We need the coupling piece between a robot's turning shaft and its dispensing tool. It must come off with hand keys and go back at the same angle.

The shaft's axis is the datum. The shaft's end is 16 h7 for 28 mm, below a 17 mm shoulder. A flat, 7.5 mm from the axis and facing left, runs up 22 mm from the lower end. Glue and air tubes leave the shaft's open lower mouth and must stay free.

The tool hangs from an upright plate, 44 mm wide and 8 mm thick, whose rear face lies 36 mm in front of the axis. Its two M5 screws sit 13 mm left and right of the axis, 14 mm below the shoulder, and enter 9 mm.

Tool weight is up to 50 N and turning torque up to 1.6 N m. Thirty a year; indoors, with glue about.

Angle and grip are separate jobs here, so they get separate screws. A set screw on the flat fixes the angle, and a pinch screw closes a slit bore on the shaft.

The block is 44 x 58 x 28 mm, milled from 6061-T6 and anodised. Its height uses the full 28 mm below the shaft's shoulder, and the bore runs right through for the tubes. The front face lies 36 mm from the axis and has two blind M5 threads, 11 mm deep.

A 1.5 mm slit runs from the bore to the rear. The M5 pinch screw crosses it 14 mm behind the axis, with its head sunk 12 mm in the right side. At 8 mm radius the torque asks for 200 N of friction; with the weight and a coefficient of 0.15 that is 1.4 kN of contact force, well within an M5 screw's reach.

The part in build123d (millimetres):

```python
"""Shaft clamp."""

from build123d import *

UP = (0, 0, 1)
LEFT = (-1, 0, 0)
RIGHT = (1, 0, 0)
FRONT = (0, -1, 0)
BOTH = (-1, 1)
HANGING = (Align.CENTER, Align.CENTER, Align.MAX)
PITCH = {3: 0.5, 4: 0.7, 5: 0.8, 6: 1, 8: 1.25}
CORE = {3: 2.5, 4: 3.3, 5: 4.2, 6: 5, 8: 6.8}
CLEAR = {3: 3.4, 4: 4.5, 5: 5.5, 6: 6.6, 8: 9}
HEADS = {"Cap": {3: (5.5, 3, 2.5), 4: (7, 4, 3), 5: (8.5, 5, 4), 6: (10, 6, 5), 8: (13, 8, 6)},
         "Button": {3: (5.7, 1.65, 2), 4: (7.6, 2.2, 2.5), 5: (9.5, 2.75, 3), 6: (10.5, 3.3, 4)}}
LEAD_IN = 0.4
HANGER_W = 44
HANGER_SCREW = 13
COLLAR_H, COLLAR_FRONT, COLLAR_REAR, COLLAR_PINCH, SLIT = 28, 36, 22, 14, 1.5
SHAFT_END = 16


def facing(spots, way):
    return [Plane(spot, z_dir=way).location for spot in spots]


def block(xs, ys, zs, mode=Mode.ADD):
    with Locations((sum(xs) / 2, sum(ys) / 2, sum(zs) / 2)):
        Box(abs(xs[1] - xs[0]), abs(ys[1] - ys[0]), abs(zs[1] - zs[0]), mode=mode)


def drilled(spots, way, d, depth):
    with Locations(*facing(spots, way)):
        Cylinder(d / 2, depth, align=HANGING, mode=Mode.SUBTRACT)


def seat(spots, way, d, depth):
    """A bored or reamed seat with its lead-in."""
    drilled(spots, way, d, depth)
    with Locations(*facing(spots, way)):
        Cone(d / 2, d / 2 + LEAD_IN, LEAD_IN, align=HANGING, mode=Mode.SUBTRACT)


def tapped(spots, way, m, depth, blind=False):
    drilled(spots, way, m, depth)
    if blind:
        drilled(spots, way, CORE[m], depth + 2.5 * PITCH[m])


def counterbored(spots, way, m, depth, sink):
    drilled(spots, way, CLEAR[m], depth)
    drilled(spots, way, HEADS["Cap"][m][0] + 1.2, sink)


with BuildPart() as clamp:
    block((-HANGER_W / 2, HANGER_W / 2), (-COLLAR_FRONT, COLLAR_REAR), (-COLLAR_H / 2, COLLAR_H / 2))
    seat([(0, 0, COLLAR_H / 2)], UP, SHAFT_END, COLLAR_H)
    tapped([(s * HANGER_SCREW, -COLLAR_FRONT, 0) for s in BOTH], FRONT, 5, 11, blind=True)
    tapped([(-HANGER_W / 2, 0, 0), (-HANGER_W / 2, COLLAR_PINCH, 0)], LEFT, 5, HANGER_W / 2)  # set screw on the flat and pinch screw
    counterbored([(HANGER_W / 2, COLLAR_PINCH, 0)], RIGHT, 5, HANGER_W / 2, 12)
    block((-SLIT / 2, SLIT / 2), (0, COLLAR_REAR), (-COLLAR_H, COLLAR_H), Mode.SUBTRACT)

result = clamp.part
```
